On top of a dresser stands an open hutch, and this is its left side, with a scrolled front edge in the Provençal manner. The datum is the side's rear lower corner. Below it lies a foot block, 20 mm high and 48 wide, reaching 260 forward; the side is held down through it. Two shelves, 20 thick, have their undersides at 326 and 590 and their front edges 198 and 128 forward. A back frame, 20 thick, closes the rear flush and is 724 high where it meets the side. The shelves bring 50 N each. Someone may push back on the hutch's top, 724 up, with 100 N, which the two sides share. Damp and dry spells alternate. We make 150 a year.

The push strains the side most at the scroll's lower waist. At this waist, about 205 up, 90 mm of depth is left. There the moment is 50 × 520 = 26,000 Nmm, and the section, less the rebate for the back, sees 1.3 MPa. The foot is 242 deep to spread the hold-down screws.

The side is mahogany, 20 thick, edge-glued with upright grain and routed to outline. The scroll stands about 10 in front of each shelf, so the shelf ends die into the side.

On the inside, housings 8 deep and 20.2 high carry the shelves; they stop short of the front edge, with corners of 4 mm radius from the cutter. A rebate, 20 wide and also 8 deep, takes the back. Four pilots in the lower end receive screws: two that hold the block, and two longer ones from further below.

The model, in CadQuery:

```python
"""Left hutch side, lying flat: +Y is up, -X forward and +Z the inside.

The origin is the rear lower corner, at mid-thickness. The constants count
heights from the floor and depths from the front of the dresser's base.
"""

import math

import cadquery as cq

HEIGHT = 1920
DEPTH = 380
FRAME = 20
FIT = 0.2
PILOT_4 = 2.8
PILOT_5 = 3.5
WORKTOP = (1026, 1056)
HUTCH_TOP = 1800
HUTCH_HOUSING = 8
BLOCK = (WORKTOP[1], 1076)
BLOCK_SCREWS_Y = (215, 285)
HUTCH_SCREWS_Y = (170, 330)  # up through worktop and foot blocks into the sides
SHELVES = [(182, 1402), (252, 1666)]  # front edge, underside
SHELF_R = 4
SCROLL = [(138, BLOCK[1]), (138, 1124, 45), (190, 1156, 6), (192, 1180, 14), (228, 1194, 6), (232, 1216, 12), (290, 1246, 55),
          (290, 1312, 45), (218, 1338, 4), (236, 1356, 5), (172, 1378, 38), (172, 1444, 38), (236, 1457, 5), (226, 1470, 4),
          (300, 1545, 130), (300, 1628, 5), (242, 1646, 30), (242, 1704, 30), (304, 1723, 5), (296, 1738, 4), (322, HUTCH_TOP, 35),
          (DEPTH, HUTCH_TOP)]


def scroll(line, corners):
    """A line through corners (x, y) or (x, y, radius)."""
    line = line.moveTo(*corners[0][:2])
    for before, (x, y, *radius), after in zip(corners, corners[1:], corners[2:]):
        if not radius:
            line = line.lineTo(x, y)
            continue
        point = cq.Vector(x, y)
        back = (cq.Vector(*before[:2]) - point).normalized()
        ahead = (cq.Vector(*after[:2]) - point).normalized()
        setback = radius[0] / math.tan(back.getAngle(ahead) / 2)
        start = point + back * setback
        end = point + ahead * setback
        line = line.lineTo(start.x, start.y).tangentArcPoint((end.x, end.y), relative=False)
    return line.lineTo(*corners[-1][:2])


corner = cq.Workplane("XY", origin=(-DEPTH, -BLOCK[1], 0))
side = scroll(corner, SCROLL + [(DEPTH, BLOCK[1])]).close().extrude(FRAME / 2, both=True)

floor = FRAME / 2 - HUTCH_HOUSING
side = side.cut(
    cq.Workplane("XY", origin=(0, 0, floor)).rect(2 * FRAME, 2 * HEIGHT).extrude(HUTCH_HOUSING)  # the rebate for the back
)
for front, under in SHELVES:
    housing = (
        cq.Workplane("XY", origin=(0, under + FRAME / 2 - BLOCK[1], floor))
        .rect(2 * (DEPTH - front + FIT), FRAME + FIT)
        .extrude(HUTCH_HOUSING)
        .edges("|Z")
        .fillet(SHELF_R)
    )
    side = side.cut(housing)

for screws, pilot, depth in ((BLOCK_SCREWS_Y, PILOT_4, 26), (HUTCH_SCREWS_Y, PILOT_5, 31)):
    side = (
        side.copyWorkplane(cq.Workplane("XZ"))
        .pushPoints([(y - DEPTH, 0) for y in screws])
        .hole(pilot, depth)
    )

result = side
```
